We need 200,000 front covers a year for a washing machine's dial module, in V-0 plastic; heights run from the module's back, the rest from the knob axis. Below lie a board 88 mm square, top at z 6.8, with 20 lamps 15 degrees apart on a 66 mm circle, centred on the front, and an encoder with a 12.4 x 13.2 mm body up to z 13.3, a fixed 9 mm sleeve and a 15 mm foam ring to be squeezed to 1.35 mm; the tray's rim, 93 x 91.6 mm inside, ends at z 15.7, but drops to z 12.8 over the middle 41 mm in front and to z 13.1 over the middle 57 mm behind, and its lugs, undersides at z 9.8, reach y ±49.65, 11 mm wide at x ±29.2 in front and 4.4 mm at ±34.3 behind. Each lamp must show alone through a stuck-on film, spills must run off forwards, the shaft is pulled at 50 N and knocked at 30 N, and the case must reopen.

The face is a dish 2.8 mm deep with a 2 mm floor, drained by a notch at the front. Under it hang 20 cells, one for each lamp, ending 0.3 mm above the board to limit stray light.

V-0 ABS is moulded with a slide at each end for the windows of four snap loops. The loops are 1 mm thick and must spring 0.6 mm over the lugs. A groove behind each root lengthens the bending part to 7.2 mm, so the strain is 1.5 × 1 × 0.6 / 7.2² = 1.7 %. They can be pried outward to reopen the case.

Round the sleeve, a cup holds the foam at 1.35 mm. Its rim stands 0.2 mm over the encoder's corners and takes the pull. Six ribs in the bore leave the sleeve 0.05 mm and steady it in a knock.

A lip inside the tray laps the seam, and eight crush ribs centre it. The lip is left out over the middle 45 mm in front, where the dish crosses the lowered rim; there the case stays open by 0.6 mm under the dish and 3.2 mm beside it. Spills could creep from the notch back into that gap, so the film needs a tongue through the notch, ending 1 mm beyond the front as a drip edge.

The model, in FreeCAD:

```python
"""Cover."""

import FreeCAD as App
import Part
from FreeCAD import Vector
import math

case_w, case_l, corner_r, cover_z, seam = 97, 100, 5, 16, 0.3
wall, cover_t, rib_t, play = 2, 2.2, 1.2, 0.2
draft = 1
blade_draft = 0.5
root_r = 0.5
recess_x = 29.2
recess_d = 2.2
split_end = 9.8
slot_w = 41
front_latch = (recess_x, 20, 2.5, -1)
rear_latch = (34.3, 10, 2.5, 1)
loop_t, loop_low, loop_r, loop_root_r, window_h = 1, 6.8, 0.7, 1.5, 5.2
relief_w, relief_deep = 1.2, 1
board_t = 1.6
board_z = 5.2
board_top = board_z + board_t
cover_top, edge_r = cover_z + cover_t, 0.9
inside_w, inside_l = case_w - 2 * (wall + play), case_l - 2 * (recess_d + wall + play)
dish_z, dish_r, dish_rim_r, dish_out_r = 15.4, 44.5, 46.8, 48
dish_back = dish_z - wall
mouth_w, mouth_top_w = 52, 54  # the dish is open to the rear
notch_w, notch_top_w, notch_r = 7.5, 11.5, 2  # drain
spout_y, spout_r = -26.3, 24  # the dish swells to the front face and carries the drain across the tray's wall
bowls = [(0, dish_out_r), (spout_y, spout_r)]
hub_d, hub_z, hub_slope, boss_d, boss_z, boss_hole_d = 32, 16.4, 1.5, 14, 17.6, 9.8
well_x, well_y, well_d = 37.5, 39, 6.5
lip_h = 4.2
cell_gap, post_gap, stop_gap = 0.3, 0.8, 0.2  # over the bare board and the encoder; the coat takes up to 0.15
bead_r, bead_tip_r, bead_land, bead_x, bead_y, crush = 0.6, 0.2, 1.2, 34, 30, 0.02  # centring ribs on the lip and in the boss
boss_beads, sleeve_play = 6, 0.05
lamps, lamp_step, lamp_r = 20, 15, 33  # spaced like the encoder's 24 detents
cell_l, cell_wall = 7, 1.5
lamp_angles = [270 + (k - (lamps - 1) / 2) * lamp_step for k in range(lamps)]
seal_d = 15
seal_room = 1.35
sleeve_d = 9
encoder_h = 6.5
encoder_top = board_top + encoder_h

origin, up = Vector(0, 0, 0), Vector(0, 0, 1)


def lean(height, angle=draft):
    return height * math.tan(math.radians(angle))


def edges_at(shape, z):
    """Selects the edges that lie at height z."""
    return [
        e for e in shape.Edges
        if abs(e.BoundBox.ZMin - z) < 0.01 and abs(e.BoundBox.ZMax - z) < 0.01
    ]


def between(shape, x_low, x_high, z):
    """Selects the edges along Y at height z, from x_low to x_high."""
    return [
        e for e in edges_at(shape, z)
        if e.BoundBox.XLength < 0.01 and x_low - play < e.CenterOfMass.x < x_high + play
    ]


def prism(points, direction):
    return Part.Face(Part.makePolygon(points + points[:1])).extrude(direction)


def corners(width, length, r):
    """Centres of a rectangle's corner arcs."""
    x, y = width / 2 - r, length / 2 - r
    return [Vector(-x, -y, 0), Vector(x, -y, 0), Vector(x, y, 0), Vector(-x, y, 0)]


def rounded(centres, r, z):
    """Outline at height z with arcs of radius r about the centres, which run counterclockwise."""
    centres = [c + Vector(0, 0, z) for c in centres]
    edges = []
    for k, centre in enumerate(centres):
        following = centres[(k + 1) % len(centres)]
        before, after = centre - centres[k - 1], following - centre
        out_1 = Vector(before.y, -before.x, 0).normalize()
        out_2 = Vector(after.y, -after.x, 0).normalize()
        middle = (out_1 + out_2).normalize()
        edges.append(Part.Arc(centre + out_1 * r, centre + middle * r, centre + out_2 * r).toShape())
        edges.append(Part.LineSegment(centre + out_2 * r, following + out_2 * r).toShape())
    return Part.Wire(edges)


def tapered(centres, r, z, depth, angle):
    """A rounded block from z down, narrower by angle."""
    return Part.makeLoft(
        [rounded(centres, r, z), rounded(centres, r - lean(depth, angle), z - depth)], True, True
    )


def latch_loops(x, width, leg, end):
    """The two window latches at one end of the cover."""
    y, inner, outer, slant = end * case_l / 2, x - width / 2, x + width / 2, lean(cover_z - loop_low)
    foot = loop_root_r + play
    loop = prism(
        [
            Vector(inner + slant, y, loop_low),
            Vector(outer - slant, y, loop_low),
            Vector(outer, y, cover_z),
            Vector(outer + foot, y, cover_z),
            Vector(outer + foot, y, cover_z + cover_t / 2),
            Vector(inner - foot, y, cover_z + cover_t / 2),
            Vector(inner - foot, y, cover_z),
            Vector(inner, y, cover_z),
        ],
        Vector(0, -end * loop_t, 0),
    )
    loop = loop.makeFillet(loop_root_r, between(loop, inner, outer, cover_z))
    loop = loop.makeFillet(loop_r, between(loop, inner, outer, loop_low))
    window = Part.makeBox(
        width - 2 * leg, 4 * loop_t, window_h, Vector(inner + leg, y - 2 * loop_t, split_end)
    )
    window = window.makeFillet(
        loop_r,
        between(window, inner, outer, split_end) + between(window, inner, outer, split_end + window_h),
    )
    # The loop is thickest at its root
    blade = prism(
        [
            Vector(-case_w / 2, y, loop_low),
            Vector(-case_w / 2, y, cover_top),
            Vector(-case_w / 2, y - end * loop_t, cover_top),
            Vector(-case_w / 2, y - end * loop_t, cover_z),
            Vector(-case_w / 2, y - end * (loop_t - lean(cover_z - loop_low, blade_draft)), loop_low),
        ],
        Vector(case_w, 0, 0),
    )
    loop = loop.cut(window).common(blade)
    return [loop, loop.mirror(origin, Vector(1, 0, 0))]


def latch_reliefs(x, width, _, end):
    """A groove behind each loop lets it bend from higher up."""
    y = end * (case_l / 2 - loop_t - relief_w / 2)
    relief = Part.makeBox(width, relief_w, relief_deep, Vector(x - width / 2, y - relief_w / 2, cover_z))
    relief = relief.makeFillet(root_r, edges_at(relief, cover_z + relief_deep))
    return [relief, relief.mirror(origin, Vector(1, 0, 0))]


def bead(low, top):
    """An upright centring rib with a lead-in at its lower end."""
    lead_in = Part.makeCone(bead_tip_r, bead_r, top - bead_land - low, Vector(0, 0, low))
    return lead_in.fuse(Part.makeCylinder(bead_r, bead_land, Vector(0, 0, top - bead_land)))


def channel(end, low, w, high, top_w, shoulders=False):
    """A round-cornered trough from the middle of the cover to one end."""
    points = [(-w / 2, low), (w / 2, low), (top_w / 2, high)]
    if shoulders:
        points += [
            (top_w / 2 + wall, high),
            (top_w / 2 + wall, high + wall),
            (-top_w / 2 - wall, high + wall),
            (-top_w / 2 - wall, high),
        ]
    points.append((-top_w / 2, high))
    trough = prism([Vector(x, 0, z) for x, z in points], Vector(0, end * case_l / 2, 0))
    if shoulders:
        trough = trough.makeFillet(edge_r, between(trough, -top_w / 2, top_w / 2, high))
    return trough.makeFillet(notch_r, between(trough, -w / 2, w / 2, low))


def dish_back_wall():
    backs = []
    for y, r in bowls:
        back = Part.makeCylinder(r, cover_z - dish_back, Vector(0, y, dish_back))
        backs.append(back.makeFillet(wall, edges_at(back, dish_back)))
    width = inside_w - rib_t
    bowl = backs[0].fuse(backs[1:])
    bowl = bowl.common(Part.makeBox(width, case_l, cover_top, Vector(-width / 2, -case_l / 2, 0)))
    return bowl.fuse(channel(1, dish_back, mouth_w + wall, cover_z, mouth_top_w + 2 * rib_t)).removeSplitter()


def dish_room():
    rooms = []
    for y, r in bowls:
        cone = Part.makeCone(
            r - (dish_out_r - dish_r), r - (dish_out_r - dish_rim_r), cover_top - dish_z, Vector(0, y, dish_z)
        )
        # The cone's seam faces the open rear
        rooms.append(cone.rotated(Vector(0, y, 0), up, 90))
    for end, w, top_w in ((1, mouth_w, mouth_top_w), (-1, notch_w, notch_top_w)):
        rooms.append(channel(end, dish_z, w, cover_top, top_w, shoulders=True))
    return rooms[0].fuse(rooms[1:]).removeSplitter()


def cell_arc(inset, z):
    """Outline of the light cells' ring, open to the rear, drawn in by inset."""
    half_gap = math.radians(180 - lamps * lamp_step / 2) - rib_t / lamp_r
    along = Vector(math.sin(half_gap), math.cos(half_gap), 0)
    aside = Vector(math.cos(half_gap), -math.sin(half_gap), 0)
    r = rib_t - inset
    right = []
    for radius, side in ((lamp_r + cell_l / 2 + cell_wall - rib_t, 1), (lamp_r - cell_l / 2, -1)):
        centre = aside * rib_t + along * math.sqrt(radius**2 - rib_t**2)
        out = centre * (side / radius)
        centre = centre + Vector(0, 0, z)
        corner = [centre + out * r, centre + (out - aside).normalize() * r, centre - aside * r]
        right += corner[::side]
    left = [Vector(-p.x, p.y, p.z) for p in right]
    front_out = Vector(0, -(lamp_r + cell_l / 2 + cell_wall - inset), z)
    front_in = Vector(0, -(lamp_r - cell_l / 2 - rib_t + inset), z)
    curves = [
        Part.Arc(left[0], front_out, right[0]),
        Part.Arc(right[0], right[1], right[2]),
        Part.LineSegment(right[2], right[3]),
        Part.Arc(right[3], right[4], right[5]),
        Part.Arc(right[5], front_in, left[5]),
        Part.Arc(left[5], left[4], left[3]),
        Part.LineSegment(left[3], left[2]),
        Part.Arc(left[2], left[1], left[0]),
    ]
    return Part.Wire([c.toShape() for c in curves])


cover = Part.Face(rounded(corners(case_w, case_l, corner_r), corner_r, cover_z)).extrude(Vector(0, 0, cover_t))
cover = cover.makeFillet(edge_r, edges_at(cover, cover_top))
for latch in (front_latch, rear_latch):
    cover = cover.fuse(latch_loops(*latch)).cut(latch_reliefs(*latch))

# A lip laps the seam and the rear slot; its crush ribs centre the cover in the tray
lip_r = corner_r - wall
lip = tapered(corners(inside_w, inside_l, lip_r), lip_r, cover_z, lip_h, blade_draft)
lip_room = tapered(
    corners(inside_w - 2 * rib_t, inside_l - 2 * rib_t, lip_r - rib_t), lip_r - rib_t, cover_z, lip_h, -blade_draft
)
slot_x = slot_w / 2 + wall
slot_low_x = slot_x + lean(lip_h, blade_draft)
lip_slot = prism(
    [
        Vector(-slot_x, -case_l / 2, cover_z),
        Vector(slot_x, -case_l / 2, cover_z),
        Vector(slot_low_x, -case_l / 2, cover_z - lip_h),
        Vector(-slot_low_x, -case_l / 2, cover_z - lip_h),
    ],
    Vector(0, case_l / 2, 0),
)
cover = cover.fuse(lip.cut(lip_room).cut(lip_slot))
sunk = 2 * (bead_r - play - crush)
lip_bead = bead(dish_back, cover_z)
side_x, end_y = (inside_w - sunk) / 2, (inside_l - sunk) / 2
lip_beads = [
    lip_bead.translated(Vector(x, y, 0))
    for x, y in ((-side_x, -bead_y), (-side_x, bead_y), (-bead_x, end_y), (bead_x, end_y))
]
lip_beads += [b.rotated(origin, up, 180) for b in lip_beads]
cover = cover.fuse(lip_beads).removeSplitter()

# Dish, hub and boss
cover = cover.fuse(dish_back_wall()).cut(dish_room())
hub_r, hub_room_r, hub_h = hub_d / 2, (hub_d - hub_slope) / 2, hub_z - dish_z
cover = cover.fuse(Part.makeCone(hub_r, hub_r - hub_slope, hub_h, Vector(0, 0, dish_z)))
cover = cover.cut(Part.makeCone(hub_room_r, hub_room_r - hub_slope, hub_h, Vector(0, 0, dish_back)))
cover = cover.fuse(Part.makeCylinder(boss_d / 2, boss_z - hub_z, Vector(0, 0, hub_z)))

# A cup for the seal; its rim stops the encoder when the knob is pulled
cup_low, cup_r = encoder_top + stop_gap, seal_d / 2 + play
cover = cover.fuse(Part.makeCylinder(cup_r + rib_t, dish_z - cup_low, Vector(0, 0, cup_low)))
cover = cover.cut(Part.makeCylinder(cup_r, seal_room - stop_gap, Vector(0, 0, cup_low)))

# The bore has a lead-in, and ribs that centre the sleeve and bear a side push
cover = cover.cut(Part.makeCylinder(boss_hole_d / 2, cover_top))
cover = cover.cut(
    Part.makeCone(boss_hole_d / 2 + seam, boss_hole_d / 2, seam, Vector(0, 0, encoder_top + seal_room))
)
boss_bead = bead(dish_z, boss_z).translated(Vector(sleeve_d / 2 + sleeve_play + bead_r, 0, 0))
cover = cover.fuse([boss_bead.rotated(origin, up, k * 360 / boss_beads) for k in range(boss_beads)])

# Hollow corner posts, stops for the board's corners in a drop
post_end = board_top + post_gap
post_r, post_h = well_d / 2 + rib_t, cover_z - post_end
well_r, well_h = well_d / 2, cover_top - post_end - rib_t
posts, wells = [], []
for x in (-well_x, well_x):
    for y in (-well_y, well_y):
        posts.append(Part.makeCone(post_r - lean(post_h), post_r, post_h, Vector(x, y, post_end)))
        wells.append(Part.makeCone(well_r - lean(well_h), well_r, well_h, Vector(x, y, post_end + rib_t)))
cover = cover.fuse(posts).cut(wells).removeSplitter()

# Light cells; their ring shuts the board in
low_end = board_top + cell_gap
ring = Part.makeLoft(
    [cell_arc(0, dish_back), cell_arc(lean(dish_back - low_end), low_end)], True, True
)
cover = cover.fuse(ring).removeSplitter()
cover = cover.makeFillet(
    root_r,
    [
        e for e in edges_at(cover, dish_back)
        if lamp_r - cell_l < math.hypot(e.Vertexes[0].X, e.Vertexes[0].Y) < lamp_r + cell_l
    ],
)
near, far = lamp_r - cell_l / 2 + root_r, lamp_r + cell_l / 2 - root_r
cell_side = rib_t / 2 + root_r / math.cos(math.radians(lamp_step / 2))
near_y, far_y = lean(near, lamp_step / 2) - cell_side, lean(far, lamp_step / 2) - cell_side
cell = tapered(
    [Vector(near, -near_y, 0), Vector(far, -far_y, 0), Vector(far, far_y, 0), Vector(near, near_y, 0)],
    root_r,
    dish_z,
    dish_z - low_end,
    -blade_draft,
)
cover = cover.cut([cell.rotated(origin, up, angle) for angle in lamp_angles])

result = cover.removeSplitter()
Part.show(result)
```
